- Frames the gap in a robot's top deck above a corner scanner, and takes the screws of the cover plate that closes it.
- Datum: the scanner's upright axis; u towards the corner, w across; top plane = underside of the 1.5 mm steel deck.
- The deck's opening starts at u = −60.5 mm, spans w = ±95.5 mm and runs out to the corner.
- Cover screws, M3: (−28, ±70), (11, ±70) and (−3, ±87) mm. The cover is 1.5 mm thick.
- The scanner fills u and w = ±50 mm and must be reachable from above.
- The body's outside is a 100 mm radius about (−35.5, −7) mm. Straight sides leave it at 45° to u on the +w side and 62.5° on the −w side. The wall is 1.5 mm thick; keep 3 mm beside it for welding.
- 600 a year.

M3 screws get only three threads in the 1.5 mm deck, and the deck is missing here anyway. A separate 4 mm plate of DC01 gives them eight pitches of depth. It is laser-cut flat, tapped, and welded under the deck.

The plate reaches to u = −74 mm and w = ±109 mm, so it laps 13.5 mm under the deck on three sides. Along the body's outline it stays 4.5 mm inside the outer face: the wall's 1.5 mm and 3 mm for the weld.

A window 120 mm wide starts at u = −50 mm, level with the scanner's back, and runs out through the corner. What remains is a U whose two arms hold three screws each. It leaves 10 mm beside the scanner on both sides, and the nearest screws still stand 10 mm from the window's edge.

The model, in CadQuery:

```python
"""Corner backing. Bridges the deck's gap at a scanner and takes the corner cover's screws.

The origin is the robot's middle, at the height of the deck's underside. The scanner's axis stands at x = 518, y = 390; u points 45 degrees from x towards y, and w lies square to it."""

import math
import cadquery as cq

LENGTH, WIDTH = 1300, 920
NOSE = 210  # half width of the flat nose
FACET = 17.5  # angle of the facets beside the nose
CORNER_R = 100
SKIN = 1.5
LAND = 3
SIDE_Y, END_X = WIDTH / 2, LENGTH / 2
SCANNER_X, SCANNER_Y = 518, 390  # the scanner's upright axis, round which its mirror turns
SCANNER_W = 100
COVER_HALF = 95
COVER_BACK = 60
COVER_SCREWS = [(u, s * w) for s in (1, -1) for u, w in ((-28, 70), (11, 70), (-3, 87))]
TAB_T = 4


def tan(degrees):
    return math.tan(math.radians(degrees))


def between(x0, x1, y0, y1):
    """The corners of a rectangle given by its edges."""
    return [(x0, y0), (x1, y0), (x1, y1), (x0, y1)]


def facet_x(y):
    return END_X - (y - NOSE) * tan(FACET)


def outline(inset=0.0):
    """The robot from above: two noses, four facets and four round corners."""
    nose = (END_X - inset, NOSE - inset * tan(FACET / 2))
    side = (facet_x(SIDE_Y) - inset * tan(45 - FACET / 2), SIDE_Y - inset)
    half = [(side[0], -side[1]), (nose[0], -nose[1]), nose, side]
    return (
        cq.Workplane("XY")
        .polyline(half + [(-x, -y) for x, y in half])
        .close()
        .extrude(-TAB_T)
        .edges("|Z")
        .fillet(CORNER_R - inset)
    )


SCANNER_AT = cq.Plane(origin=(SCANNER_X, SCANNER_Y, 0), xDir=(1, 1, 0), normal=(0, 0, 1))


def scanner_bay(back, grow):
    """The patch that a scanner's corner cover takes, from so far behind the mirror's axis."""
    return between(-back - grow, 150, -COVER_HALF - grow, COVER_HALF + grow)


window = (
    cq.Workplane(SCANNER_AT)
    .center(40, 0)
    .rect(180, SCANNER_W + 20)
    .extrude(-TAB_T)
    .edges("|Z")
    .fillet(10)
)

backing = (
    cq.Workplane(SCANNER_AT)
    .polyline(scanner_bay(COVER_BACK, 14))
    .close()
    .extrude(-TAB_T)
    .intersect(outline(SKIN + LAND))
    .cut(window)
    .pushPoints(COVER_SCREWS)
    .hole(3)
)

result = backing
```
